On top of an unmanned aircraft's wing, a satellite receiver needs a weather cover that radio passes through and that comes off at every rigging, because the wing bolts are beneath it. Measured from the cover's upright axis and the wing's chord line, the curved wing skin lies 17 to 23 mm up; a ring 121.6 mm across is bonded on it to a height of 29.5 mm and has M3 inserts facing outward at 25.5 mm, at 60°, 180° and 300° from aft. The cover must also carry a 100 mm metal disc from 31 to 32 mm up, by three screws on an 84 mm circle at 0°, 120° and 240°, with the receiver on it, 50 mm across and 16 mm high. We need 60 a year, and the air load is a few newtons.

Radio rules out metal, and the edge has to follow the wing's curve, so I print the cover in resin and paint it black. A wall of 1.5 mm, which thins to 1.4 mm on the shoulder, is ample for a few newtons.

The skirt is 125 mm across outside and slips over the ring with 0.2 mm of play all round. Three 3.4 mm holes take M3 screws from the side, into the ring's metal threads. Nothing that is undone in the field cuts into resin.

Above 28 mm the skirt turns into a half ellipse that rises 29 mm. That is low for the airflow, yet leaves about 5 mm over the receiver's top edge.

The disc hangs from three posts, 6.4 mm across, that grow down from the crown to its upper face. They have 1.75 mm pilot holes for tapping screws, which are seldom undone. Disc, receiver and cover therefore come away in one piece, and the bolts lie open.

The model, in CadQuery:

```python
"""Dome. x runs aft from the wing's leading edge, y to starboard and z up from the wing's chord line; the cover's upright axis stands at x = 114, y = 0."""

import cadquery as cq

SHELL = 1.5
GLUE = 0.1  # bond line
M3_CLEAR = 3.4
SMALL_PILOT = 1.75
ROOT_CHORD = 287
WING_RUNOUT = 7.4  # a sharp trailing edge would lie this much further aft
WING_CORNERS = [(1, 0), (0.63, 0.063), (0.19, 0.079), (0.04, 0.046)]
WING_RADII = [1100, 170]
DOME_X, DOME, DOME_Z, DOME_RISE = 114, 125, 28, 29
DOME_SCREW_Z = 25.5
DOME_SCREW_ANGLE = 60
GROUND_PLANE, GROUND_Z, GROUND_PCD = (100, 1), 31, 84


def wing_room():
    """The centre wing with a gap of 0.1 over its skin, which the dome's edge is fitted to."""
    sharp = ROOT_CHORD + WING_RUNOUT
    corners = [(sharp * s, sharp * z) for s, z in WING_CORNERS]
    room = (
        cq.Workplane("XZ")
        .polyline([*corners, (corners[-1][0], -30), (sharp, -30)])
        .close()
        .offset2D(GLUE, "intersection")
        .extrude(100, both=True)
    )
    for (x, z), radius in zip(corners[1:], WING_RADII):
        room = room.edges("|Y").edges(cq.selectors.NearestToPointSelector((x, 0, z))).fillet(radius + GLUE)
    return room


def dome_solid(inset):
    r, rise = DOME / 2 - inset, DOME_RISE - inset
    return (
        cq.Workplane("XZ", origin=(DOME_X, 0, 0))
        .moveTo(0, -inset)
        .lineTo(r, -inset)
        .lineTo(r, DOME_Z)
        .ellipseArc(r, rise, 0, 90)
        .close()
        .revolve(360, (0, 0), (0, 1))
    )


def ground_cylinders(z, radius, height):
    return (
        cq.Workplane("XY", origin=(DOME_X, 0, z))
        .polarArray(GROUND_PCD / 2, 0, 360, 3)
        .circle(radius)
        .extrude(height)
    )


room = dome_solid(SHELL).cut(ground_cylinders(GROUND_Z + GROUND_PLANE[1], 3.2, DOME_RISE))
dome = (
    dome_solid(0)
    .cut(room)
    .cut(wing_room())
    .cut(ground_cylinders(GROUND_Z, SMALL_PILOT / 2, 9))
)

screw = cq.Workplane("YZ", origin=(DOME / 2, 0, DOME_SCREW_Z)).circle(M3_CLEAR / 2).extrude(3, both=True)
for k in range(3):
    dome = dome.cut(screw.rotate((0, 0, 0), (0, 0, 1), DOME_SCREW_ANGLE + 120 * k).translate((DOME_X, 0, 0)))

result = dome
```
